Job: hold the inner end of a quadcopter's rear arm tube between two horizontal frame plates.

Datum: the tube's axis at its inner end.

- Tube: carbon, 32 mm outside, 30 mm bore, rising outward at 3.5°.
- Plates: the lower one's top face is 18.2 mm below the datum, the upper one's underside 43.8 mm above. They are 2 and 1.5 mm thick.
- Load: 52 N of rotor thrust, 472 mm out.
- On the lower plate the part itself must point true in plan within 0.4°; a jig then holds the arm's outer end while glue sets. Glue needs 0.15 mm a side in the tube.
- Three 2.8 mm motor leads and one 2.4 mm lamp lead come out of the tube and must pass through.
- Room: 15 mm behind the tube's end, over a width of 40 mm. The battery passes beyond that.
- Outdoor drone, −10 to 45 °C.
- 300 a year, two per aircraft.

The thrust makes 52 × 0.472 = 24.5 N m at the tube's end, to be passed into two plates 62 mm apart. A block of 6061-T6 milled to that full height does it in one piece, with a 29.7 mm spigot, 28 mm long, for the tube. At the shoulder the spigot sees 13 MPa. Its 21 mm bore lets the leads through, and a 3.1 mm cross hole takes a pin besides the glue.

The shoulder and spigot tilt by 3.5°, so they are cut on an angle plate. The tilt thins the block toward the top. At 12 mm nominal it is still 9.3 mm there, room for M4 threads. Two threads at each end, 29 mm apart, meet the plates.

M4 screws in 4.5 mm holes would let the block turn by 0.5/29, or 1°. Two 3 mm dowel holes, 17 mm apart in the underside, aim it instead: 0.05 mm of play over 17 mm is 0.17°. A second 21 mm hole above the spigot removes metal.

The part in OpenSCAD (millimetres):

```openscad
// Rear socket.

$fn = 96;
eps = 0.01;

DIHEDRAL = 3.5;  // of the rear arms
SEAT_GAP = 0.15;
TUBE_D = 32;
TUBE_L = 454;
TUBE_WALL = 1;
SPIGOT_L = 28;
SPIGOT_BORE = 21;
SPIGOT_CHAMFER = 0.6;
PIN_D = 3;
PIN_AT = 16;
MOUNT_FLAT = 18.5;
SOCKET_W = 38;
SOCKET_T = [9, 12];
SOCKET_SCREWS = 14.5;
SOCKET_EDGE = 4.5;
SOCKET_THREAD = 9;
SOCKET_WINDOW = 27;
SOCKET_PINS = 8.5;
SOCKET_PIN_L = 8;
LOWER_Z = -47;
UPPER_Z = 15;

// The stub along x that a tube is bonded and pinned on.
module spigot(tube) {
    r = tube / 2 - TUBE_WALL - SEAT_GAP;
    root = 1;  // sunk into the block
    difference() {
        rotate([0, 90, 0])
            rotate_extrude()
                polygon([
                    [0, -root],
                    [r, -root],
                    [r, SPIGOT_L - SPIGOT_CHAMFER],
                    [r - SPIGOT_CHAMFER, SPIGOT_L],
                    [0, SPIGOT_L]
                ]);
        translate([PIN_AT, 0, 0])
            cylinder(r = PIN_D / 2 + 0.05, h = tube, center = true);
    }
}

// A threaded hole down from the origin, wider at its mouth.
module screw_hole() {
    translate([0, 0, -SOCKET_THREAD - 1])
        cylinder(r = 2, h = SOCKET_THREAD + 1 + eps);
    translate([0, 0, -SOCKET_THREAD - 3])
        cylinder(r = 1.65, h = SOCKET_THREAD + 3 + eps);
}

tube = TUBE_D;
slope = DIHEDRAL;
thick = SOCKET_T[1];

// Bottom and top of the socket, from its tube's axis.
drop = (MOUNT_FLAT + TUBE_L) * sin(slope);
bottom = LOWER_Z + drop;
top = UPPER_Z + drop;

difference() {
    union() {
        // block, its shoulder square to the tube
        rotate([90, 0, 0])
            linear_extrude(SOCKET_W, center = true)
                polygon([
                    [-thick, bottom],
                    [-bottom * tan(slope), bottom],
                    [-top * tan(slope), top],
                    [-thick, top]
                ]);
        rotate([0, -slope, 0])
            spigot(tube);
    }

    // bore and window
    for (z = [0, sign(top + bottom) * SOCKET_WINDOW])
        rotate([0, -slope, 0])
            translate([0, 0, z])
                rotate([0, 90, 0])
                    cylinder(d = SPIGOT_BORE, h = 3 * SPIGOT_L, center = true);

    // screws
    for (y = [-SOCKET_SCREWS, SOCKET_SCREWS]) {
        translate([SOCKET_EDGE - thick, y, top])
            screw_hole();
        translate([SOCKET_EDGE - thick, y, bottom])
            rotate([180, 0, 0])
                screw_hole();
    }

    // pins
    for (y = [-SOCKET_PINS, SOCKET_PINS])
        translate([SOCKET_EDGE - thick, y, bottom - eps])
            cylinder(d = PIN_D, h = SOCKET_PIN_L + eps);
}
```
